Each of the nine signal terminals in an energy meter needs a conductor that takes a 333 mV or RS-485 signal from the wire to the circuit board and gives the clamp spring something to pull against, which makes 900,000 a year. With x from the wire-entry face and y up from the board, a 1.84 mm wide window in the spring's leg pulls the wire, which slopes 12° down inward, up against the conductor at x = 2.6, y = 5.2 mm with an estimated 7 N at most; the leg sweeps back about 3 mm on opening, the spring's 2.8 mm wide foot stands on top, its 1.54 mm wide toe running forward through the window to 0.2 mm behind the clamping line, and the wire needs the space below as far as x = 9.5 mm. The room is 2.9 mm wide, the 1.6 mm board has 1.4 mm holes at x = 10.5 and 14.5 mm, 0.9 mm to either side of the middle, and a level 40 N pull on a 1.4 mm wire passes through this part to the board.

At 900,000 a year this is a strip part, stamped and bent in a progressive die. Copper is tinned because it must solder, and because an oxide film could disturb a 333 mV signal.

The tongue is 1.54 mm wide, which leaves 0.15 mm on each side in the spring's window. It stays narrow for 3.5 mm behind the clamping line, clear of the leg's sweep, then widens to 2.8 mm under the spring's foot. The spring's toe presses down on it 0.2 mm behind the line where the wire pushes up, so clamping bends its root to only about 7 x 0.2 / (1.54 x 0.7² / 6) = 11 MPa. The thickness is chosen to hold even if the toe bore nothing: the root would then see 7 x 3.5 / (1.54 x 0.7² / 6) = 195 MPa. Hard copper strip yields at about 250 MPa; at 0.5 mm thick the tongue would in that case see 382 MPa.

The bar follows the wire's slope and forks into two 1 mm wide fingers, bent down as solder pins. One stands 4 mm behind the other, because pins side by side would resist tilting poorly. The wire's axis leaves the entry face 5 mm above the board, so the pull puts 40 x 5 / 4 = 50 N along each pin, or 71 MPa in its 0.7 mm²; the pins' bending is to be tested. The pins pass 1.4 mm beyond the board for soldering.

The model, in build123d:

```python
"""Signal busbar. A tongue through the spring's window, and a bar that forks into two solder pins, one behind the other"""

from math import cos, radians, tan
from types import SimpleNamespace
from build123d import *

TAIL = 3
SIGNAL = SimpleNamespace(name="Signal", k=1, entry=43.2, inward=-1, slot=2.9, wall=0.6, lever=2.7, paddle=3.1, crest=9.2, crest_r=1,
                         pivot=Vector(6.4, 11.4), cam=(3.45, 3), detent=-90, slot_end=11.2,  # pivot, cam and detent belong to the terminal's lever, not to this part
                         length=15.6, throat=2.1, neck=3.5, pins=(10.5, 14.5), pegs=[(2, 8.8), (13.4, 11.2), (12.5, 1.5)],
                         edge=Vector(2.6, 5.2), strip=0.4, band=2.8, window=1.84, foot=9.6, loop=2.3, barb=2, preload=5)  # spring
WIRE_DIP = 12
BAR_T = 0.7
BAR_TIP = 0.6
BAR_PIN = 1
PIN_STAGGER = 0.9
TONGUE_PLAY = 0.3
SIDES = (-1, 1)


def corners(x0, x1, y0, y1):
    (x0, x1), (y0, y1) = sorted((x0, x1)), sorted((y0, y1))
    return [(x0, y0), (x1, y0), (x1, y1), (x0, y1)]


def from_edge(t, points):
    """Places in a pole, given from the spring's clamping edge with x along the wire."""
    return [t.edge + Vector(p).rotate(Axis.Z, -WIRE_DIP) for p in points]


def under_bar(t, x, drop=0):
    return Vector(x, t.edge.Y - (x - t.edge.X) * tan(radians(WIRE_DIP)) - drop / cos(radians(WIRE_DIP)))


def bar_fold(t, x):
    """How far behind the clamping edge the bend of the pin at x begins."""
    return (under_bar(t, x - BAR_T / 2) - t.edge).length - BAR_T * tan(radians(45 - WIRE_DIP / 2))


t = SIGNAL

with BuildPart() as busbar:
    for start, width in ((-BAR_TIP, t.window - TONGUE_PLAY), (t.neck, t.band)):
        with BuildSketch():
            Polygon(*from_edge(t, corners(start, bar_fold(t, t.pins[0]) - BAR_T, 0, BAR_T)), align=None)
        extrude(amount=width / 2, both=True)
    for side, x in zip(SIDES, t.pins):
        with BuildSketch(Plane.XY.offset(side * PIN_STAGGER)):
            with BuildLine():
                FilletPolyline(*from_edge(t, [(t.neck, 0)]), under_bar(t, x - BAR_T / 2), (x - BAR_T / 2, -TAIL), radius=BAR_T)
                offset(amount=BAR_T, side=Side.LEFT)
            make_face()
        extrude(amount=BAR_PIN / 2, both=True)

result = busbar.part
```
